In an incubator's refrigeration circuit, hot gas goes from a compressor on soft rubber mounts to a fixed condenser. This line joins the two.

- Datum: mouth of the condenser's port, which opens toward −x; z is up.
- The compressor's port has its mouth at (−45.5, 83.8, −86.5) and opens toward +x.
- Both ports are round sockets of about 6.4 mm bore. The line enters each by 8 mm and is brazed.
- The compressor shakes in all directions, most of all when it starts and stops. The line must not crack or pull at its joints.
- A drain tube crosses overhead with its underside at z +24.7.
- R134a vapour at up to 16 bar.
- 400 a year.

The ports are only about 129 mm apart, and a short, direct tube between them would be stiff and put the compressor's shaking into the brazed joints. I therefore send the line past the condenser's port and back in a wide loop. That makes about 406 mm of tube, three times the distance, with runs along x, y and z, so that movement in any direction bends some long leg.

The tube is copper, 6.35 mm with a 0.75 mm wall. It fits the sockets, and 16 bar gives only 1.6 × 6.35/(2 × 0.75) = 6.8 MPa. A thicker wall would make the loop stiffer.

All four bends have a 15 mm radius, 2.4 diameters, so one bending die makes the whole line. Its highest run stays level with the condenser's port, about 20 mm below the drain tube. Both ends are straight where they enter the sockets.

CAD program (CadQuery, mm):

```python
"""Discharge line. The axes point as in the brief, but the mouth of the condenser's port lies at (-20, 43, 216.5)."""

import cadquery as cq

FOOT_X = 240
FOOT_Y = (76, 745)
FEET = [(s * FOOT_X, y) for s in (-1, 1) for y in FOOT_Y]
REAR_FAN = (100, 141.5)
LINE_D, TUBE_WALL, TUBE_PITCH, TUBE_END, SOCKET = 6.35, 0.75, 30, 120, 8
TUBE_Z = [TUBE_PITCH * (k - 2.5) for k in range(6)]
COIL_OFF = 38
SHROUD_Y = 5
MOUNTS = [(s * 82.5, k * 50.8) for s in (-1, 1) for k in (-1, 1)]
COMPRESSOR = (FEET[0][0] - MOUNTS[0][0], FEET[0][1] - MOUNTS[0][1])  # its first mount's stud also holds the foot below
COND_Y, COND_X = SHROUD_Y + COIL_OFF, REAR_FAN[0] - TUBE_END + SOCKET
DISCHARGE_Z = 130
COND_IN = REAR_FAN[1] + TUBE_Z[-1]
DISCHARGE_X, LOOP_X = COMPRESSOR[0] + 92, 60  # the discharge line's loop takes up the compressor's shaking

corners = [
    (COND_X, COND_Y, COND_IN),
    (-40, COND_Y, COND_IN),
    (-40, COMPRESSOR[1], COND_IN),
    (LOOP_X, COMPRESSOR[1], COND_IN),
    (LOOP_X, COMPRESSOR[1], DISCHARGE_Z),
    (DISCHARGE_X - SOCKET, COMPRESSOR[1], DISCHARGE_Z),
]
radius = 15

# The straights and arcs of a bent tube.
centre_line = cq.Wire.makePolygon([cq.Vector(*c) for c in corners]).fillet(radius)

result = (
    cq.Workplane("YZ", origin=corners[0])
    .circle(LINE_D / 2)
    .circle(LINE_D / 2 - TUBE_WALL)
    .sweep(centre_line)
)
```
